- Purpose: makes a robotic finger's outer joint bend along with its knuckle, with no motor of its own.
- Datum: the knuckle axis, finger straight; "up" is along the finger, "back" is away from the grip.
- Fixed pin: 2.02 mm, 3 mm back and 6 mm up.
- Moving pin on the fingertip: 2.02 mm, 1.5 mm in front and 47.4 mm up.
- Both pins stand in slots 2.2 mm wide.
- Obstacle one: a spring coil 5.5 mm across, centred on the outer joint's axis, 2.5 mm back and 41.5 mm up.
- Obstacle two: the fixed knuckle barrel. Its flat top is 3.7 mm above the axis and reaches 5.7 mm to the front. The finger closes over it by 86 degrees.
- Load: 211 N of tension, worst on the straight finger.
- Play at the pins shows enlarged at the fingertip.
- 800 a year, dry indoor use.

Two pins and a pull call for a flat bar. I laser-cut it from 2 mm spring steel, which leaves 0.1 mm on each side in the slots. The eyes are reamed to 2.03 mm, 41.64 mm apart, for 0.01 mm of play.

A straight bar 2.2 mm wide would fail twice. On the straight finger its edge would pass 2.24 mm from the outer joint's axis, inside the coil's 2.75 mm radius. On the closed finger it would dig about 0.3 mm into the barrel's top. So the bar bows 0.8 mm forward near the fingertip and 1.1 mm backward near the knuckle.

A forward bow of 0.6 mm would be too small. Its edge would pass 2.76 mm from the outer joint's axis, only 0.01 mm clear of the coil, and laser cutting can't hold that: some bars would rub on the spring. The 0.8 mm bow puts the edge at 2.93 mm and leaves 0.18 mm.

The 1.1 mm backward bow, the larger of the two, adds bending. At 211 N, tension gives 211 / 4.4 = 48 MPa and bending 211 x 1.1 / 1.61 = 144 MPa, so about 190 MPa together. Spring steel bears that easily. The eyes are 4 mm across and see about 54 MPa.

The part in CadQuery (millimetres):

```python
"""Coupling link, lying flat. Origin: centre of the fixed pin's eye, on the lower face; x runs to the moving pin, y toward the finger's back."""

import math
import cadquery as cq

LEAD_IN = 0.2
LINK_PIN = 2
PRESS = 0.02
PIVOT_PLAY = 0.01  # H7/g6 in every pivot of the linkage, whose play the fingertip magnifies
DOWEL_D = LINK_PIN + PRESS
STANDARD = 41.5
JOINT_Y = 2.5
LINK_T = 2
LINK_W = 2.2
EYE_R = 2

ground = (3, 6)
lug = (-4, 5.9)
bow = ((9.5, 1.1), (-7, -0.8))


def link_length(length):
    return math.dist(ground, (JOINT_Y + lug[0], length + lug[1]))


def flat_link(length, thickness, bow=()):
    spine = [(0, 0), *((along % length, off) for along, off in bow), (length, 0)]
    eyes = [spine[0], spine[-1]]
    part = cq.Workplane("XY").pushPoints(eyes).circle(EYE_R).extrude(thickness)
    for a, b in zip(spine, spine[1:]):
        angle = math.degrees(math.atan2(b[1] - a[1], b[0] - a[0]))
        bar = (
            cq.Workplane("XY")
            .center((a[0] + b[0]) / 2, (a[1] + b[1]) / 2)
            .slot2D(math.dist(a, b) + LINK_W, LINK_W, angle)
            .extrude(thickness)
        )
        part = part.union(bar)
    d = round(DOWEL_D + PIVOT_PLAY, 2)
    return (
        part.faces(">Z")
        .workplane(origin=(0, 0, thickness))
        .pushPoints(eyes)
        .cskHole(d, d + 2 * LEAD_IN, 90)
    )


result = flat_link(link_length(STANDARD), LINK_T, bow)
```
